Above the front hatch of a small robot, a strip must close the shell and carry the hatch's hinges. Heights are below the deck's underside, depths behind the shell's front face, in mm. The gap between the side shells is 280 wide, and the hatch's upper edge lies at 23.5. Two friction hinges of 0.3 N m each take M3 screws at x ±80 and ±100, height 12.5. Behind runs a slotted rail, 20 square, centred at depth 22 with its underside at height 20; it takes M4 slot nuts from below. It ends at posts that fill x 88 to 108 on both sides, from depth 12 rearward. On the posts' outer faces, brackets of 2 mm sheet run forward to depth 1.5 and there turn outward, behind the strip's ends. The hatch weighs about 0.2 kg. Wiped daily with disinfectant; 20 a year.

An angle does both jobs: a front strip for the hinges and a flange that screws up under the rail. I laser-cut it from 1.5 mm 5052, fold it once and powder coat it.

The strip is 274 x 21.5, which leaves 3 mm seams at the sides and 2 mm over the hatch. Behind the hinge holes sit M3 clinch nuts, since 1.5 mm sheet is too thin to tap.

The flange reaches 32 mm back, the full depth of the rail, with two M4 holes at x ±72. It is 212 wide at the fold, but past depth 9 only 172, so that it clears the brackets and the posts by 2 mm. The hinges' 0.6 N m bends the fold by 600 / (212 x 1.5² / 6) = 7.5 MPa. Small reliefs at the fold's ends keep the bend from tearing the strip.

CAD program (CadQuery, mm):

```python
"""Header. The strip over the hatch; its flange screws up into the front rail.

Z = 0 is the strip's lower edge, 21.5 below the deck's underside, and Z points up; Y is the depth behind the shell's front face.
The constants for places count from the floor and the robot's drive axle.
"""

import cadquery as cq

SIDES = (1, -1)  # left, right
CLEAR = {2.5: 2.9, 3: 3.4, 4: 4.5, 5: 5.5, 6: 6.6}
CLINCH_HOLE = {3: 4.2, 4: 5.4}
FRONT_Y = -110
REAR_Y = 326
MID_Y = (FRONT_Y + REAR_Y) / 2
SHELL_TOP = 266
SKIN_T = 1.5
PANEL_W = 274
RELIEF = 2
HINGE_X = 90
HINGE_Z = 243.5
HINGE_SCREW = 10
HINGE_SCREWS_X = [s * HINGE_X + k * HINGE_SCREW for s in SIDES for k in (-1, 1)]
HATCH_GAP = 2
HEADER_Z = HINGE_Z + HATCH_GAP / 2
HEADER_FOLD_W, HEADER_FLANGE_W, HEADER_SCREW_X, HEADER_NOTCH_PLAY = 212, 172, 72, 3
PROFILE = 20
POST_SPAN = 392
POST_Y = (MID_Y - POST_SPAN / 2, MID_Y + POST_SPAN / 2)

reach = POST_Y[0] + PROFILE / 2 - FRONT_Y
bend = 2 * SKIN_T  # outer radius of the fold

flange = (
    cq.Workplane("YZ")
    .moveTo(0, 6)
    .lineTo(0, bend)
    .tangentArcPoint((bend, 0), relative=False)
    .lineTo(reach, 0)
    .lineTo(reach, SKIN_T)
    .lineTo(bend, SKIN_T)
    .tangentArcPoint((SKIN_T, bend), relative=False)
    .lineTo(SKIN_T, 6)
    .close()
    .extrude(HEADER_FOLD_W / 2, both=True)
)

# clears the posts
notches = (
    cq.Workplane("XY")
    .pushPoints([(s * (HEADER_FLANGE_W / 2 + PROFILE), reach - HEADER_NOTCH_PLAY) for s in SIDES])
    .rect(2 * PROFILE, 2 * PROFILE)
    .extrude(SKIN_T)
    .edges("|Z")
    .fillet(1.5)
)

hinge_holes = (
    cq.Workplane("XZ")
    .pushPoints([(x, HINGE_Z + HINGE_SCREW - HEADER_Z) for x in HINGE_SCREWS_X])
    .circle(CLINCH_HOLE[3] / 2)
    .extrude(2 * SKIN_T, both=True)
)

rail_holes = (
    cq.Workplane("XY")
    .pushPoints([(s * HEADER_SCREW_X, POST_Y[0] - FRONT_Y) for s in SIDES])
    .circle(CLEAR[4] / 2)
    .extrude(2 * SKIN_T, both=True)
)

header = (
    cq.Workplane("XY")
    .box(PANEL_W, SKIN_T, SHELL_TOP - HEADER_Z, centered=(True, False, False))
    .cut(cq.Workplane("XY").box(HEADER_FOLD_W + 2 * RELIEF, 10, 8))
    .union(flange)
    .cut(notches)
    .cut(hinge_holes)
    .cut(rail_holes)
)

result = header
```
